We need one bracket design for both ends of a mobile robot, 80 pieces a year. It ties the middle of the end skirt to the base plate.

Heights are from the top of that 5 mm steel plate, whose edge lies at least 8.5 mm inside the skirt's inner face at the tail. Two M4 screws come through the skirt on the centreline, at 40 and 88 mm. At the tail they also hold the charging contacts, and the dock pushes inward on these with 100 N at 64 mm. At the nose they hold two small cameras.

The nose also limits the room. The battery's face is 34.5 mm behind the skirt's inner face, and its handle, 83 to 93 mm up, comes within 6.5 mm. The battery leaves that way, so the bracket there must come out and go back with hand tools.

The dock sets the strength: 100 N at 64 mm is 6.4 N m at the foot. A plain L of 4 mm S235, 32 mm wide, sees 75 MPa at the bend and about 104 MPa across the two foot holes, well under 235 MPa yield.

It is laser cut, bent and zinc plated. The upright is 102 mm high, with M4 threads at 40 and 88 mm, so the skirt's screws need no nuts behind. At 4 mm thick it leaves 2.5 mm to the battery's handle.

The foot is 30 mm long, 4.5 mm short of the battery. Two 4.5 mm holes, 16 mm apart and 21 mm from the upright's face, put the screws well inside the plate's edge at the tail. I screw the foot down instead of welding it, because the nose bracket has to make way for the battery.

The part in build123d (millimetres):

```python
"""End bracket."""

from build123d import *

SIDES = (-1, 1)
UP = (0, 0, 1)
FRONT = (0, -1, 0)
CLEAR = {3: 3.4, 4: 4.5, 5: 5.5, 6: 6.6, 8: 9}  # clearance holes
SHEET = 2
PLATE = 4
BASE_T = 5
PLATE_Z = 27
PLATE_TOP = PLATE_Z + BASE_T
END_ROWS = (72, 120)
END_BRACKET_W, END_BRACKET_H, END_BRACKET_FOOT, END_BRACKET_HOLE, END_BRACKET_PITCH = 32, 102, 30, 21, 16


def seat(at, way=UP, x=None):
    """A place whose z axis points along way."""
    return Location(Plane(at, x_dir=x, z_dir=way))


def pattern(at, pitch):
    """The corners of a rectangle about a point; two points if one pitch is 0."""
    return sorted({(at[0] + i * pitch[0] / 2, at[1] + j * pitch[1] / 2) for i in SIDES for j in SIDES})


def holes(places, d, depth=None):
    with Locations(*places):
        Hole(d / 2, depth)


def folded(points, radii, thickness, plane=Plane.XY):
    """The edge of a folded sheet, which lies left of the line through the points; radii are inside ones."""
    legs = [Vector(b) - Vector(a) for a, b in zip(points, points[1:])]
    along = [r + thickness * (a.cross(b).Z > 0) for r, a, b in zip(radii, legs, legs[1:])]
    with BuildSketch(plane) as edge:
        with BuildLine():
            FilletPolyline(*points, radius=along)
            offset(amount=thickness, side=Side.LEFT)
        make_face()
    return edge.sketch


def angle_bracket(foot, height, width, t=SHEET):
    """An L with its back on y = 0 and its foot on z = 0, toward +y."""
    with BuildPart() as bracket:
        extrude(folded([(0, height), (0, 0), (foot, 0)], [t], t, Plane.YZ), width / 2, both=True)
    return bracket.part


with BuildPart() as bracket:
    add(angle_bracket(END_BRACKET_FOOT, END_BRACKET_H, END_BRACKET_W, PLATE))
    holes(pattern((0, END_BRACKET_HOLE), (END_BRACKET_PITCH, 0)), CLEAR[4])
    holes([seat((0, 0, z - PLATE_TOP), FRONT) for z in END_ROWS], 4)

result = bracket.part
```
